This cap closes the back of a robot's 125 mm leg drive and protects the driver board from dust and knocks; it carries no drive torque. Measured back from the end plate's rear face, it finds a pilot of 105 mm, 1 mm high; an 82 mm board whose tallest piece ends at 8.6 mm; and a plug, 16 mm wide and 5 mm high, that lies radially from 40 to 56 mm off the axis at 3.6 to 8.6 mm. Twelve M3 screws, which also hold the motor case, pass on a 114 mm circle, every 30° starting 15° from the plug. A signal light on the board, 28 mm off the axis and 50° counterclockwise from the plug as seen from behind, must show outside. There is room for 20 mm of depth, and 2,000 caps are needed a year.

A round cup that centres on a pilot is a turning job, with the openings milled afterwards; 6061 is strong enough for a cover. The inside is 9 mm deep, which clears the board by 0.4 mm, under a 1.5 mm skin. The middle, 76 mm across, stands 3.5 mm higher.

The screws sit close to the pilot. Their heads sink 3 mm into notches that run out through the rim, so they end flush, and 1 mm of wall is left between notch and bore. Between the screws the rim needs no such thickness, so pockets thin it to 1.8 mm.

A slot 16.4 mm wide in the outer wall guides the plug on its way in, with 0.2 mm at each side; once in, the plug ends 4.1 mm short of that wall, and its socket alone holds it. The skin is open above it from 42 mm outward, which leaves the plug's back exposed. It also lets dust in: behind the plug a gap of 16.4 by 6.5 mm stays open, and about 1 mm on either side of the plug and 2.6 mm beneath it lead on to the board. The cap alone therefore fails to keep dust off the board, so the board's designer is asked for a conformal coating, about 0.05 mm thick, with the socket's contacts and the pads for the motor's leads masked; once soldered, those pads are brushed with it too, before the cap goes on. Even on both faces of the board, the coating takes only 0.1 mm of the 0.4 mm under the skin. A 3 mm hole with a small lead-in takes a pressed light pipe.

The model, in CadQuery:

```python
"""Leg drive cap. The end plate's rear face lies at z = -2.5; the cap reaches back from there, toward -z, and the plug lies along +x."""

import math
import cadquery as cq

CLEAR = {2: 2.4, 2.5: 2.9, 3: 3.4, 4: 4.5, 5: 5.5, 6: 6.6}
COUNTERBORE = {2.5: 5.2, 3: 6, 4: 8, 5: 9.2, 6: 11}
END_PLATE, BOARD_LAND, CAP_SKIN = 2.5, 2, 1.5
BOARD_T, BOARD_ROOM, SOCKET_W = 1.6, 5.4, 16
PLUG_PLAY = 0.2
LIGHT_R, LIGHT_ANGLE, LIGHT_D, LIGHT_LEAD = 28, 50, 3, 0.2  # the leg board's green light, and its pipe, pressed into a reamed hole in the cap
D, CAP_BORE = 125, 105
DOME_D, DOME_H = 76, 3.5
SCREW_M, SCREW_R, SCREW_COUNT, SCREW_SUNK = 3, 57, 12, 3
POCKET_WALL = 1.8  # pockets lighten the leg drive's walls, between the screws


def polar(r, a):
    return r * math.cos(math.radians(a)), r * math.sin(math.radians(a))


cap_h = BOARD_LAND + BOARD_T + BOARD_ROOM + CAP_SKIN
back = -END_PLATE - cap_h
floor = back + CAP_SKIN
half = SOCKET_W / 2 + PLUG_PLAY
rim, outer, dome = CAP_BORE / 2, D / 2, DOME_D / 2

part = (
    cq.Workplane("XZ")
    .polyline([
        (0, floor - DOME_H),
        (dome - 2, floor - DOME_H),
        (dome - 2, floor),
        (rim, floor),
        (rim, -END_PLATE - 0.3),
        (rim + 0.3, -END_PLATE),
        (outer - 0.3, -END_PLATE),
        (outer, -END_PLATE - 0.3),
        (outer, back + 1),
        (outer - 1, back),
        (dome, back),
        (dome, back - DOME_H + 1),
        (dome - 1, back - DOME_H),
        (0, back - DOME_H),
    ])
    .close()
    .revolve(360, (0, 0, 0), (0, 1, 0))
)

screw_holes = (
    cq.Workplane("XY", origin=(0, 0, back))
    .polarArray(SCREW_R, 15, 360, SCREW_COUNT)
    .circle(CLEAR[SCREW_M] / 2)
    .extrude(cap_h)
)
part = part.cut(screw_holes)

# Counterbores that run out through a rim.
notch_w = COUNTERBORE[SCREW_M] + 1
notches = (
    cq.Workplane("XY", origin=(0, 0, back))
    .polarArray(SCREW_R + 5, 15, 360, SCREW_COUNT)
    .slot2D(10 + notch_w, notch_w)
    .extrude(SCREW_SUNK)
)
part = part.cut(notches)

# it is open over the plug
opening = (
    cq.Workplane("XY")
    .box(D - dome - 4, 2 * half, CAP_SKIN + 1, centered=(False, True, False))
    .edges("|Z")
    .fillet(3.5)
    .translate((dome + 4, 0, back))
)
part = part.cut(opening)

# it is hollow between the screws
boss = COUNTERBORE[SCREW_M] / 2 + 1.7
r_in, r_out = rim - 1, outer - POCKET_WALL
a_in = 15 - math.degrees(math.asin(boss / r_in))
a_out = 15 - math.degrees(math.asin(boss / r_out))
pocket = (
    cq.Workplane("XY", origin=(0, 0, floor))
    .moveTo(*polar(r_in, -a_in))
    .lineTo(*polar(r_out, -a_out))
    .threePointArc((r_out, 0), polar(r_out, a_out))
    .lineTo(*polar(r_in, a_in))
    .close()
    .extrude(-END_PLATE - floor)
    .edges("|Z")
    .edges(">X")
    .fillet(3.2)
)
for angle in range(0, 360, 30):
    part = part.cut(pocket.rotate((0, 0, 0), (0, 0, 1), angle))

# way out for the plug, whose body it guides
plug_way = (
    cq.Workplane("XY")
    .box(D, 2 * half, -END_PLATE - floor, centered=(False, True, False))
    .translate((0, 0, floor))
)
part = part.cut(plug_way)

light_x, light_y = polar(LIGHT_R, -LIGHT_ANGLE)
light_hole = (
    cq.Workplane("XZ")
    .polyline([
        (0, 0),
        (LIGHT_D / 2 + LIGHT_LEAD, 0),
        (LIGHT_D / 2, LIGHT_LEAD),
        (LIGHT_D / 2, CAP_SKIN),
        (0, CAP_SKIN),
    ])
    .close()
    .revolve(360, (0, 0, 0), (0, 1, 0))
    .translate((light_x, light_y, back - DOME_H))
)
part = part.cut(light_hole)

result = part
```
